The battery of a patrol robot hangs under its frame in a trough that a fitter lowers to the floor. Design the trough without its end walls, which are separate 2 mm plates welded in.

Datum: the robot's middle, x forward, y left; heights above the floor.
- Three 25 mm cross tubes at x = -265, -110 and 265 have M5 threads facing down at y = ±75 and ±89. Their nuts' heads end at height 259.
- Battery: 500 × 86 × 104 mm, 10 kg, on 5 mm foam pads squeezed to 3.5, with the same pads above.
- Two hold-down straps, 25 wide, at x = -195 and 170, take M4 screws at y = ±74.5.
- Overall length 566.
- On its way down it passes between suspension parts 195 mm apart.
- Nothing below height 130; stones and spray from the road.
- 100 a year.

A trough with a flange on each side is a hat section, and it comes from one 2 mm steel blank with four bends. Steel DC01 folds easily, stands up to stones and welds to the end plates. Bare, it would rust in the spray, so it is painted after welding.

The height is 113 mm, from 146 to the nuts' heads at 259, which holds floor, pads and pack. The sides lean outward. At the floor there is about 4 mm beside the pack, and near the top about 20, so 10 kg can be lowered in without jamming.

The outer screws at ±89 need flange beyond them, but a full-length flange that wide would also run close past the middle wheels' suspension. So the flange ends at ±81, and only at the three tubes do 25 mm ears run out to ±95.5. They pass between the suspension parts with about 2 mm a side. Twelve holes of 5.5 mm hang the tray, and four of 4.5 mm take the straps.

The model, in CadQuery:

```python
"""Tray. z = 0 is its underside, 146 above the floor; x and y start from the robot's middle."""

import math

import cadquery as cq

CLEAR = {3: 3.4, 4: 4.5, 5: 5.5, 6: 6.6, 8: 9}  # ISO 273 medium
SHEET = 2  # sheet thickness and inner bend radius
RIVET_HEAD = 1
TUBE = 25
RAIL_Z = 260
CROSS_X = (-265, -110, 265)
TRAY_L, TRAY_Z, TRAY_FOOT, TRAY_MOUTH, TRAY_FLANGE, TRAY_EAR = 566, 146, 48, 65, 81, 96  # the ears pass between the suspension brackets
TRAY_TOP = RAIL_Z - RIVET_HEAD  # the tray hangs on the heads of its nuts
TRAY_H = TRAY_TOP - TRAY_Z
TRAY_SCREW_Y = (75, 89)
STRAP_X = (-195, 170)
STRAP_Y = 74.5


def bends(*heights):
    """Picks the bend edges at these heights, leaving out the rims of the ears."""
    return lambda e: abs(e.Center().y) < TRAY_EAR - 1 and any(abs(e.Center().z - z) < 1e-3 for z in heights)


# half the section of the bent sheet, with sharp corners
turn = math.atan2(TRAY_H - SHEET, TRAY_MOUTH - TRAY_FOOT)
mitre = SHEET / 2 * math.tan(turn / 2)
side = [
    (TRAY_FOOT + mitre, 0),
    (TRAY_MOUTH + mitre, TRAY_H - SHEET),
    (TRAY_EAR, TRAY_H - SHEET),
    (TRAY_EAR, TRAY_H),
    (TRAY_MOUTH - mitre, TRAY_H),
    (TRAY_FOOT - mitre, SHEET),
]
piece = (
    cq.Workplane("YZ")
    .polyline(side + [(-y, z) for y, z in side[::-1]])
    .close()
    .extrude(TRAY_L / 2, both=True)
)
piece = piece.edges("|X").filter(bends(0, TRAY_H)).fillet(2 * SHEET)
piece = piece.edges("|X").filter(bends(SHEET, TRAY_H - SHEET)).fillet(SHEET)

# the flanges, with ears at the cross tubes
ears = (
    cq.Workplane("XY")
    .pushPoints([(x, 0) for x in CROSS_X])
    .rect(TUBE, 2 * TRAY_EAR - 1)
    .extrude(TRAY_H + 1, both=True)
    .edges("|Z")
    .fillet(4)
)
plan = cq.Workplane("XY").rect(TRAY_L + 2, 2 * TRAY_FLANGE).extrude(TRAY_H + 1, both=True).union(ears)

top = cq.Workplane("XY", origin=(0, 0, TRAY_H))
result = (
    piece.intersect(plan)
    .copyWorkplane(top)
    .pushPoints([(x, s * y) for x in CROSS_X for y in TRAY_SCREW_Y for s in (1, -1)])
    .hole(CLEAR[5], SHEET)
    .copyWorkplane(top)
    .pushPoints([(x, s * STRAP_Y) for x in STRAP_X for s in (1, -1)])
    .hole(CLEAR[4], SHEET)
)
```
